A rescue boat pushes stalled models with a foam-covered fork, and this is the frame inside the foam. Measure from the middle of its crossbar: x across, z along the arms, y along the prongs. Two levers grip the crossbar at x ±24.5, each with an M3 screw along z. The foam tube is 30 mm outside with a bore of 12, and its tips end at (±118, 100, 90). Models up to 170 mm in beam must fit between the arms. The worst steady push is 18 N along y on one tip; a bump at 1 m/s is estimated at 70 N, and must squeeze something soft first. It works in fresh water, and 120 are needed a year.

A single bent tube needs no joints at its corners, and its 12 mm outside fits the foam's bore. With the arms at x ±112 the foam leaves 194 mm clear.

At the lever, 18 N on one tip makes 1,680 N mm of bending and 1,620 N mm of twist. A wall of 2 mm gives a section modulus of 136 mm³, so the stress is about 16 MPa. The 70 N bump raises it to some 63 MPa, still below the roughly 110 MPa at which 6061-T4 yields. I choose the T4 temper because it bends more readily than T6.

All four bends have a radius of 30 mm, which keeps one former on the bender and leaves 24 mm of straight between the two bends of each arm. The tube stops 45 mm short of the foam's tips, so a bump squeezes foam before it reaches metal. The 3.2 mm holes are drilled after bending, so that both line up.

CAD program (build123d, mm):

```python
"""Fork core."""

import math
from build123d import *

FORE_DECK = 108
PIVOT_H = 24
LEVER_X = 22.5
BOW_LEVER_T = 4
FORK_Y, FORK_HALF, FORK_RISE, FORK_TIP = 132, 112, 82, (118, 232, 222)
FORK_BEND = 30  # the tube takes no tighter bend
CORE_D = 12
CORE_WALL = 2
FORK_NOSE = 45  # the core ends so far short of each tip, and the foam ahead of it takes a bump
FORK_Z = FORE_DECK + PIVOT_H
CLEVIS_X = LEVER_X + BOW_LEVER_T / 2
FORK_CORNERS = [Vector(FORK_TIP) - Vector(0, FORK_Y, FORK_Z), Vector(FORK_HALF, 0, FORK_RISE), Vector(FORK_HALF, 0, 0)]  # port arm, from the crossbar's middle
TIP_WAY = (FORK_CORNERS[0] - FORK_CORNERS[1]).normalized()


def bent_path(corners, radius):
    """Straights between the corners, with a bend of one radius at each."""
    edges, start = [], corners[0]
    for a, b, c in zip(corners, corners[1:], corners[2:]):
        into, out = (b - a).normalized(), (c - b).normalized()
        reach = radius * math.tan(math.radians(into.get_angle(out)) / 2)
        edges += [Edge.make_line(start, b - into * reach), Edge.make_tangent_arc(b - into * reach, into, b + out * reach)]
        start = b + out * reach
    return Wire([*edges, Edge.make_line(start, corners[-1])])


def piped(path, d, bore=0):
    with BuildPart() as p:
        with BuildSketch(Plane(path @ 0, z_dir=path % 0)):
            Circle(d / 2)
            if bore:
                Circle(bore / 2, mode=Mode.SUBTRACT)
        sweep(path=path)
    return p.part


CORE_CORNERS = [FORK_CORNERS[0] - TIP_WAY * FORK_NOSE, *FORK_CORNERS[1:]]
CORE_CORNERS += [Vector(-c.X, c.Y, c.Z) for c in CORE_CORNERS[::-1]]

with BuildPart() as p:
    add(piped(bent_path(CORE_CORNERS, FORK_BEND), CORE_D, CORE_D - 2 * CORE_WALL))
    with GridLocations(2 * CLEVIS_X, 0, 2, 1):
        Cylinder(1.6, 2 * CORE_D, mode=Mode.SUBTRACT)

result = p.part
```
